Top plate of a spraying drone's front frame; 3,000 a year. Positions in mm: out from the centreline on both sides / forward of the rotors' centre.
- Folding arms: M8 pivot bolts 114.5/258.6; 8 mm latch spigots 136.8/179; M10 × 1 lock plungers, thread 4 mm long, 159.6/221.9; rubber bumpers for a 6.4 mm hole 152/334.7.
- Frame below, M5 screws: 126.4/196.2, 94.7/230, 111.8/291.5, 60/144, and 130 at 76, 102 and 128.
- Flight controller on M3 studs, 4 mm long: 35 at 283 and 351.
- Cowl, M4: 103/331 and 50/239. One M12 × 1.5 breather: 66/335.
- Cable grommets for 25 mm holes: 66/284.
- A tank waist, 216 wide, fills the middle from 130 backward; the tank's shoulders rest on rubber pads, 12 × 44, at 118/98.
- Each arm pulls with 2 kN, in the plate's plane, at its pivot.
- Wet with alkaline spray.

Nearly everything here is a hole in one plane, so the part is a flat plate. At 3,000 a year I laser-cut it from 6061-T6 and tap it afterwards; a change of hole then costs no die. Anodising slows corrosion, but alkali attacks it, so the spray has to be rinsed off.

The plate is 4 mm thick, which gives the plungers and the flight controller's studs their full thread. At a pivot, 2 kN on 8 × 4 mm is a bearing pressure of 63 MPa, which 6061-T6 carries easily.

The outline widens to 178 mm each side round the arm hinges. Two tongues run back beside the tank's waist to reach the frame screws at 76 to 128 mm and to carry the pads. Their inner edges are 112 mm from the centreline, 4 mm clear of the waist, and the edge ahead of the waist clears it by 2 mm. Outer corners are rounded by 5 mm. Pairs of small slots let cable ties hold the wiring, and there is a 120 × 50 mm window ahead of the waist.

The part in CadQuery (millimetres):

```python
"""Front upper deck. The origin is the rotors' centre, and forward is -y."""

from math import radians, tan
import cadquery as cq

SIDES = (1, -1)
CLEARANCE_HOLE = {3: 3.4, 4: 4.5, 5: 5.5, 6: 6.6, 8: 8.2}
MOTOR_X, MOTOR_Y = 555, 548
FRONT_SWEEP, REAR_SWEEP = 37, 50
ARM_LENGTH = 540  # butt face to motor axis
FOLDS = (60, 60, 55, 55)  # the front arms fold forward and the rear arms aft, so the folded aircraft stands without its battery
DECK_T = 4
FRONT_UPPER_EDGE = [(76, -388), (91, -368), (93, -346), (164, -346), (178, -252), (178, -222), (150, -190), (150, -60), (112, -60), (112, -132)]
BEAM_X = 130
BEAM_Y = -30
BEAM_SCREWS = (-98, -72, -46, 46, 72, 98)
CROSS_YS = (-144, 71)
CROSS_SCREW = 60
TAIL_Y = 304
TAIL_SCREWS = (114, 150)
POST_D = 14
GROMMET_HOLE = 25
UPPER_GROMMETS = [(66, -284), (-66, -284)]
TIE_SLOT, TIE_BRIDGE = (6, 4), 10
UPPER_TIES = [(90, -175, 60), (66, -236, 90)]
PIVOT = (14, 34)
COLLAR_D = 53
NODE_SCREWS = [(-14, -23), (-19, 23)]
LATCH_POST = (-16, -43)
LOCK_AT = (28, -22.5)
LOCK_THREAD = 10
STOP_REACH = 33  # pivot to the post that the folded arm's collar meets
DETENT_AT = (85, -12.5)
DETENT_STEM = 6.4
COWL_SCREWS = [(103, -331), (50, -239)]
COWL_VENT = (66, -335)
FC_CASE_Y = -317
FC_SCREWS = (35, 34)


def lean(height, draft):
    return abs(height) * tan(radians(draft))


def corners(half, about=(0, 0)):
    return [(about[0] + a * half[0], about[1] + b * half[1]) for a in SIDES for b in SIDES]


def both_sides(points):
    return [(s * x, y) for x, y in points for s in SIDES]


def whole_outline(half):
    return [*half, *((-x, y) for x, y in reversed(half))]


def at(x, y, turn=0):
    return cq.Location((x, y, 0), (0, 0, 1), turn)


def spot(frame, x, y):
    return (frame * at(x, y)).toTuple()[0][:2]


HEADINGS = (-FRONT_SWEEP, 180 + FRONT_SWEEP, 180 - REAR_SWEEP, REAR_SWEEP)
QUARTERS = ((1, -1), (-1, -1), (-1, 1), (1, 1))
TIPS = [at(sx * MOTOR_X, sy * MOTOR_Y, a) for (sx, sy), a in zip(QUARTERS, HEADINGS)]
HINGES = [tip * cq.Location((-ARM_LENGTH, 0, 0), (1, 0, 0), 180 if sx != sy else 0) for tip, (sx, sy) in zip(TIPS, QUARTERS)]
PIVOTS = [spot(h, *PIVOT) for h in HINGES]
LATCHES = [spot(h, *LATCH_POST) for h in HINGES]
FOLDED = [h * at(*PIVOT, fold) * at(-PIVOT[0], -PIVOT[1]) for h, fold in zip(HINGES, FOLDS)]
POSTS = [spot(root, PIVOT[0] + STOP_REACH, (COLLAR_D + POST_D) / 2 - lean(PIVOT[0] + STOP_REACH, 1)) for root in FOLDED]
DETENTS = [spot(root, *DETENT_AT) for root in FOLDED]
LOCKS = [spot(h, *LOCK_AT) for h in HINGES]
DECK_SCREWS = [*(spot(h, *s) for h in HINGES for s in NODE_SCREWS), *POSTS, *both_sides([(BEAM_X, BEAM_Y + y) for y in BEAM_SCREWS]),
               *both_sides([(CROSS_SCREW, y) for y in CROSS_YS]), *both_sides([(x, TAIL_Y) for x in TAIL_SCREWS])]
DAMPERS = corners(FC_SCREWS, (0, FC_CASE_Y))


def tie_places(ties):
    return [at(s * x, y, 90 + s * (heading - 90)) for x, y, heading in ties for s in SIDES]


def ahead(points):
    return [p for p in points if p[1] < BEAM_Y]


def rounded_block(size, r):
    return cq.Workplane("XY").rect(*size).extrude(DECK_T).edges("|Z").fillet(r).val()


def deck(edge, own, ties, holes, windows=()):
    """A deck plate in the aircraft's plan. own picks its share of the frame's holes."""
    shared = [(CLEARANCE_HOLE[5], own(DECK_SCREWS)), (CLEARANCE_HOLE[8], own(PIVOTS + LATCHES))]
    plate = cq.Workplane("XY").polyline(whole_outline(edge)).close().extrude(DECK_T).edges("|Z").fillet(5)
    for d, places in shared + holes:
        plate = plate.pushPoints(places).circle(d / 2).cutBlind(DECK_T)
    for size, r, place in windows:
        plate = plate.cut(cq.Workplane(obj=rounded_block(size, r).moved(at(*place))))
    slot = rounded_block(TIE_SLOT, 1)
    for place in tie_places(ties):
        for s in SIDES:
            plate = plate.cut(cq.Workplane(obj=slot.moved(place * at(0, s * TIE_BRIDGE / 2))))
    return plate


holes = [(3, DAMPERS), (4, both_sides(COWL_SCREWS)), (12, [COWL_VENT]), (LOCK_THREAD, ahead(LOCKS)), (GROMMET_HOLE, UPPER_GROMMETS), (DETENT_STEM, ahead(DETENTS))]

result = deck(FRONT_UPPER_EDGE, ahead, UPPER_TIES, holes, windows=[((120, 50), 10, (0, -192))])
```
